- One of two opposite hand levers that turn the scroll ring of a 300 mm welding chuck. 1,200 a year.
- Datum: the chuck's axis, and the table's face under the chuck.
- The scroll ring's flat underside is 8.1 mm above the table and reaches out to a radius of 130 mm. It has M5 threads, 6.2 mm deep, at radii of 95 and 123 mm.
- Inside, a fixed plate ends at a radius of 82 mm.
- The chuck's rim starts 10 mm above the table and ends at a radius of 150 mm. The table ends at 157.5 mm.
- With the table upright, the bench is 288 mm from the axis; a hand should not be trapped there.
- In that position the control box's top is 18 mm below the axis and begins 226 mm to its side. The box's hood ends 7.5 mm behind the table's face.
- At any tilt, the torch stand's column, 35 mm thick, stands 318 mm from the axis.
- With the table level, the handle of the tilt's handwheel rises under the lever's end, to 9.5 mm below the table's face.
- Tightening takes 40 N m, at worst with one hand on one lever.
- Spatter, gloves.

Only 8.1 mm is free between table and scroll, so the lever is a flat bar, 5 mm thick. It passes 3.1 mm above the table and 1.9 mm below the rim, and its screws are countersunk to stay inside that gap.

It ends at a radius of 239 mm. That leaves 81 mm to hold beyond the table, and 49 mm between lever and bench when the table is upright. That can trap a hand, which needs 100 mm (ISO 13854), as the motor turns the table. So the stand's designer is asked for side plates 57 mm taller, to put the axis 345 mm above the bench: this leaves 106 mm there, and over 100 mm to the stand's feet. Blocks under the feet won't do, as they leave the feet 53 mm from the lever.

With the table upright, the lever's end also passes 7.5 + 3.1 = 10.6 mm in front of the control box's hood. A finger needs 25 mm. A shorter hood won't do, as the box's power switch stands out past it, about 15 mm from the lever's end. So the box's designer is asked to set the whole box 40 mm further out, on longer standoffs: it then begins 226 + 40 − 239 = 27 mm beyond the lever's end.

At any tilt, the lever's end passes 318 − 17.5 − 239 = 61 mm from the torch stand's column, which can trap a hand too. So the torch stand's designer is asked to set the column 40 mm further out, on a longer bracket, to leave 101 mm, and to make the torch's arm and its rack 40 mm longer, to reach as far in as now.

With the table level, the lever's end passes 9.5 + 3.1 = 12.6 mm above the handwheel's handle, and can strike or trap the hand that cranks it. So the stand's designer is asked to set the handwheel 95 mm lower, on a shaft of its own with a chain to the worm: this leaves 12.6 + 95 = 108 mm above the handle.

The lever must not be fitted without these changes to side plates, box, torch stand and handwheel.

One hand at 220 mm pushes with 40 / 0.22 = 180 N. At the outer screw this bends the bar by 180 × 97 = 17.5 N m. Across its 25 mm width, less the countersink, the stress stays below 40 N/mm², so mild steel will do.

The outline is laser-cut, with a full round at the hand's end and rounded corners inside. Its edges are broken by 0.5 mm all round, as square ones would cut into a hand that pushes with 180 N. The inner end, at 86 mm, clears the fixed plate by 4 mm.

The part in CadQuery (millimetres); the model holds only the lever:

```python
"""Chuck lever. x runs out from the chuck's axis; z = 0 is the lever's underside, 3.1 mm above the table."""

import cadquery as cq

CLEAR = {3: 3.4, 4: 4.5, 5: 5.5, 6: 6.6, 8: 9}
SINK = 2.24  # ISO 10642: head over thread
EDGE = 0.5  # the break of an edge that a hand meets
LEVER_W, LEVER_T, LEVER_R, LEVER_SCREWS = 25, 5, (86, 239), (95, 123)

lever = (
    cq.Workplane("XY")
    .moveTo(LEVER_R[0], -LEVER_W / 2)
    .lineTo(LEVER_R[1] - LEVER_W / 2, -LEVER_W / 2)
    .threePointArc((LEVER_R[1], 0), (LEVER_R[1] - LEVER_W / 2, LEVER_W / 2))
    .lineTo(LEVER_R[0], LEVER_W / 2)
    .close()
    .extrude(LEVER_T)
    .edges("|Z and <X")
    .fillet(2)
    .faces("|Z")
    .edges()
    .chamfer(EDGE)  # all round, below and above
    .faces("<Z")
    .workplane(origin=(0, 0, 0))
    .pushPoints([(x, 0) for x in LEVER_SCREWS])
    .cskHole(CLEAR[5], SINK * 5, 90)
)

result = lever
```
